- The swinging arm of a robot vacuum's left wheel: carries motor, gears and wheel. 500,000 a year; dust outside, grease inside.
- Datum: motor axis at its mounting face. Positions are (rear, up), in mm.
- Motor: 24.4 × 30.8, inboard, two M2.5 screws 16 apart.
- Gears on 2 mm pins at (7.7, 7.1), (19.5, 1.8), (35.7, 3.3), tip radii 7.4, 10.1, 13; wheel gear at (54, 5), radius 14.2. All lie 2.1 to 11.5 outboard.
- Wheel bearings: 8 × 16 × 5 from 1.8 outboard to 3.2 inboard; 7 × 17 × 5 ending 14 inboard. Wheel load: up to 37 N, 12 inboard.
- The arm swings 26° about the datum in saddles of 28.8 and 29.3 diameter, 25.4 and 1.7 inboard. A 13.6 wide notch above the outer saddle limits it.
- A spring pulls rearward with 13 N at (-0.7, 34), 10.3 outboard.
- A light barrier at (-7.8, 28 to 35), also 10.3 outboard, must open at 16 of wheel drop.

The arm swings about the motor's own axis, so the motor's sleeve can be the journal and no separate axle is needed. The sleeve is 29 mm across and 28 mm long, and tapers with its draft to suit the two saddles, with about 0.17 mm of play a side.

One ABS moulding joins the sleeve to a tray 11.8 mm deep, with a 1.8 mm floor and 1.7 mm walls. Gear pins press into 1.98 mm holes in that floor, so one mould sets all centre distances. Three ears take the cover's screws.

A 20.8 mm boss holds both bearings. The inner one sits almost under the wheel and takes 37 × 11.3 / 10.8 = 39 N from the wheel load; the outer one mainly takes the push of the wheel's gear.

A key on the sleeve, about 4 mm wide, meets one flank of the notch at each end of the swing. The 3 mm thick horn has a 2.4 mm hole for the spring. It runs on into a curved flag that leaves the light barrier once the wheel has dropped 16 mm.

The model, in CadQuery:

```python
"""Left gear case."""

from math import acos, atan2, cos, degrees, dist, radians, sin, sqrt, tan
import cadquery as cq

DRAFT = 0.6
LEAD_IN = 0.4
SPOT_FACE = 0.35
SMALL_BOSS = 4.6
SMALL_PILOT = 1.9
ROOT_R = 0.8
SMALL_ROOT_R = 0.6
WHEEL_R = 35.0
PIVOT_X = 54.0
PIVOT_Z = 30.0
ARM_DROP = 26.0
SLEEVE_R = 14.5
SPRING_Z = 64.0
SPRING_X = -28.0
SPRING_L = 79.0
PINION, FIRST_WHEEL, FIRST_PINION, SECOND_WHEEL = (0.5, 14, 0.3), (0.5, 28, -0.3), (0.5, 13, 0.3), (0.5, 39, -0.3)
SECOND_PINION, THIRD_WHEEL, THIRD_PINION, OUTPUT_WHEEL = (0.6, 12, 0.3), (0.6, 42, -0.3), (0.8, 12, 0.3), (0.8, 34, -0.3)
GEAR_Z = 2.1
PLATE = 1.8
CASE_H = 11.8
GEAR_PIN = 2.0
MOTOR_SCREW_R = 8.0
CASE_WALL = 1.7
GATE_ROOM = 0.5
GATE_ROOM_D = 10.0


def polar(r, angle, centre=(0, 0)):
    return (centre[0] + r * cos(radians(angle)), centre[1] + r * sin(radians(angle)))


def bearing_of(a, b):
    return degrees(atan2(b[1] - a[1], b[0] - a[0]))


def wrap(z, *circles):
    """The outline, at height z, of a band stretched round circles (x, y, radius); those that it doesn't touch are passed over."""
    reach = lambda c, a: c[0] * cos(radians(a)) + c[1] * sin(radians(a)) + c[2]
    order = [max(circles, key=lambda c: reach(c, a + 0.01)) for a in range(360)]
    ring = [c for c, before in zip(order, order[-1:] + order) if c != before]
    normals = [bearing_of(a, b) - degrees(acos((a[2] - b[2]) / dist(a[:2], b[:2]))) for a, b in zip(ring, ring[1:] + ring[:1])]
    band = cq.Workplane("XY", origin=(0, 0, z))
    for k, (c, start, end) in enumerate(zip(ring, normals[-1:] + normals, normals)):
        first = polar(c[2], start, c)
        band = band.lineTo(*first) if k else band.moveTo(*first)
        band = band.threePointArc(polar(c[2], start + (end - start) % 360 / 2, c), polar(c[2], end, c))
    return band.close().val()


def narrowing(z0, z1):
    return abs(z1 - z0) * tan(radians(DRAFT))


def discs(d, z0, z1, *spots):
    """Straight round posts from height z0 to z1."""
    return cq.Workplane("XY", origin=(0, 0, z0)).pushPoints(spots).circle(d / 2).extrude(z1 - z0)


def cones(r0, r1, z0, z1, *spots):
    cone = cq.Solid.makeCone(r0, r1, abs(z1 - z0), cq.Vector(0, 0, z0), cq.Vector(0, 0, z1 - z0))
    return cq.Workplane("XY").pushPoints(spots).eachpoint(lambda loc: cone.moved(loc))


def drafted_discs(d, z0, z1, *spots):
    """Round posts from height z0 to z1, narrowing by the draft on their way."""
    return cones(d / 2, d / 2 - narrowing(z0, z1), z0, z1, *spots)


def lead_in(d, z, way, *spots):
    """Chamfers the mouth of a bore that starts at height z and runs up (1) or down (-1)."""
    return cones(d / 2 + LEAD_IN, d / 2 - LEAD_IN, z, z + 2 * way * LEAD_IN, *spots)


def spacing(wheel, pinion):
    return wheel[0] * (wheel[1] + pinion[1]) / 2


def tip_r(gear):
    return gear[0] * (gear[1] / 2 + 1 + gear[2])


def apex(a, from_a, b, from_b, side):
    return polar(from_a, bearing_of(a, b) + side * degrees(acos((from_a ** 2 + dist(a, b) ** 2 - from_b ** 2) / (2 * from_a * dist(a, b)))), a)


WHEEL_MESHES = [(OUTPUT_WHEEL, THIRD_PINION), (THIRD_WHEEL, SECOND_PINION), (SECOND_WHEEL, FIRST_PINION), (FIRST_WHEEL, PINION)]  # 59.5 : 1
AXLE = (PIVOT_X, WHEEL_R - PIVOT_Z)
ARM_ANGLE = bearing_of((0, 0), AXLE)
WHEEL_TRAIN = [polar(-sum(spacing(*m) for m in WHEEL_MESHES[:k]), ARM_ANGLE, AXLE) for k in range(3)]
WHEEL_TRAIN += [apex((0, 0), spacing(*WHEEL_MESHES[3]), WHEEL_TRAIN[2], spacing(*WHEEL_MESHES[2]), 1), (0, 0)]
WHEEL_EARS = [polar(side * 16.8, ARM_ANGLE + 90, polar(22, ARM_ANGLE)) for side in (1, -1)] + [polar(17.7, ARM_ANGLE, AXLE)]


def motor_screw_angle(train):
    return bearing_of(train[-1], train[-2]) + 90


def motor_screws(train):
    return [polar(side * MOTOR_SCREW_R, motor_screw_angle(train), train[-1]) for side in (1, -1)]


def case_outline(z, train, meshes, motor_r, inset=0.0):
    return wrap(z, *((*p, tip_r(wheel) + 0.6 + CASE_WALL - inset) for p, (wheel, _) in zip(train, meshes)), (*train[-1], motor_r - inset))


def case_block(z0, z1, train, meshes, motor_r, inset=0.0):
    """The case's outline filled from height z0 to z1, narrowing by the draft on its way."""
    rims = [
        case_outline(z0, train, meshes, motor_r, inset),
        case_outline(z1, train, meshes, motor_r, inset + narrowing(z0, z1)),
    ]
    return cq.Workplane(obj=cq.Solid.makeLoft(rims, True))


def gear_case(body, train, meshes, motor_r, ears):
    """A tray with the motor under its floor, holes for the gears' pins and ears for the cover's screws."""
    pins, screws = train[1:-1], motor_screws(train)
    floor = cq.selectors.BoxSelector((-200, -200, PLATE - 0.1), (200, 200, PLATE + 0.1), boundingbox=True)
    return (
        body.union(case_block(CASE_H, 0, train, meshes, motor_r))
        .union(drafted_discs(SMALL_BOSS, CASE_H, 0, *ears))
        .cut(case_block(CASE_H, PLATE, train, meshes, motor_r, CASE_WALL))
        .edges(floor)
        .fillet(SMALL_ROOT_R)
        .cut(discs(GATE_ROOM_D, PLATE, PLATE - GATE_ROOM, *pins))
        .union(discs(4.4, PLATE - GATE_ROOM, PLATE + 0.2, *pins))
        .cut(discs(GEAR_PIN - 0.02, 0, GEAR_Z, *pins))
        .cut(discs(6.5, 0, GEAR_Z, train[-1]))
        .cut(discs(2.7, 0, GEAR_Z, *screws))
        .cut(discs(5.3, PLATE + SMALL_ROOT_R, PLATE - SPOT_FACE, *screws))
        .cut(drafted_discs(SMALL_PILOT, CASE_H, 1.2, *ears))
        .cut(lead_in(GEAR_PIN - 0.2, PLATE + 0.2, -1, *pins))
    )


BOSS_END = -14.0
HOOK_X = PIVOT_X - SPRING_X - SPRING_L
HOOK_R = SPRING_Z - PIVOT_Z
KEY_R, KEY_T, FLAG_REACH = 21.0, 4.0, 17.4


def make_left_gear_case():
    flag = lambda r: (polar(r, 97), polar(r, 108), (-FLAG_REACH, sqrt(r ** 2 - FLAG_REACH ** 2)))
    outer, inner = flag(HOOK_R + 3), flag(HOOK_R - 1.7)
    # its flag leaves the drop sensor's beam when the wheel is 16 down
    horn = (
        cq.Workplane("XY", origin=(0, 0, CASE_H))
        .moveTo(-6, 14)
        .lineTo(6, 14)
        .lineTo(HOOK_X, HOOK_R - 4)
        .lineTo(HOOK_X, HOOK_R + 2)
        .tangentArcPoint((HOOK_X - 1, HOOK_R + 3), relative=False)
        .lineTo(-2.5, HOOK_R + 3)
        .lineTo(*outer[0])
        .threePointArc(outer[1], outer[2])
        .lineTo(*inner[2])
        .threePointArc(inner[1], inner[0])
        .close()
        .extrude(-3)
    )
    case = horn.cut(discs(2.4, CASE_H, CASE_H - 3, (HOOK_X - 3.7, HOOK_R)))  # for the spring's hook

    # meets both stops
    key_in, key_out, key_w = SLEEVE_R - 1, KEY_R + 0.12, KEY_T + 0.24
    narrow = 2 * narrowing(CASE_H, -8)
    key = (
        cq.Workplane("XY", origin=((key_in + key_out) / 2, 0, CASE_H))
        .rect(key_out - key_in, key_w)
        .workplane(offset=-8 - CASE_H)
        .rect(key_out - key_in - narrow, key_w - narrow)
        .loft(ruled=True)
        .rotate((0, 0, 0), (0, 0, 1), 90 + ARM_DROP / 2)
    )
    case = gear_case(case.union(key), WHEEL_TRAIN, WHEEL_MESHES, SLEEVE_R + 0.4, WHEEL_EARS)

    case = case.union(drafted_discs(2 * SLEEVE_R, 0, -28, (0, 0)))  # the journal, round the motor
    case = case.cut(drafted_discs(25.4, -28, 0, (0, 0)))
    case = case.union(drafted_discs(20.8, 0, BOSS_END, AXLE))
    boss_root = cq.selectors.BoxSelector(
        (AXLE[0] - 11, AXLE[1] - 11, -0.1), (AXLE[0] + 11, AXLE[1] + 11, 0.1), boundingbox=True
    )
    case = case.edges(boss_root).fillet(ROOT_R)
    case = case.cut(drafted_discs(16, PLATE, PLATE - 5, AXLE))  # bearing 688
    case = case.cut(drafted_discs(17, BOSS_END, BOSS_END + 5, AXLE))  # bearing 697
    case = case.cut(drafted_discs(14, PLATE - 5, BOSS_END + 5, AXLE))
    case = case.cut(lead_in(16, PLATE, -1, AXLE))
    case = case.cut(lead_in(17, BOSS_END, 1, AXLE))
    return case.cut(lead_in(25.4, -28, 1, (0, 0)))


result = make_left_gear_case()
```
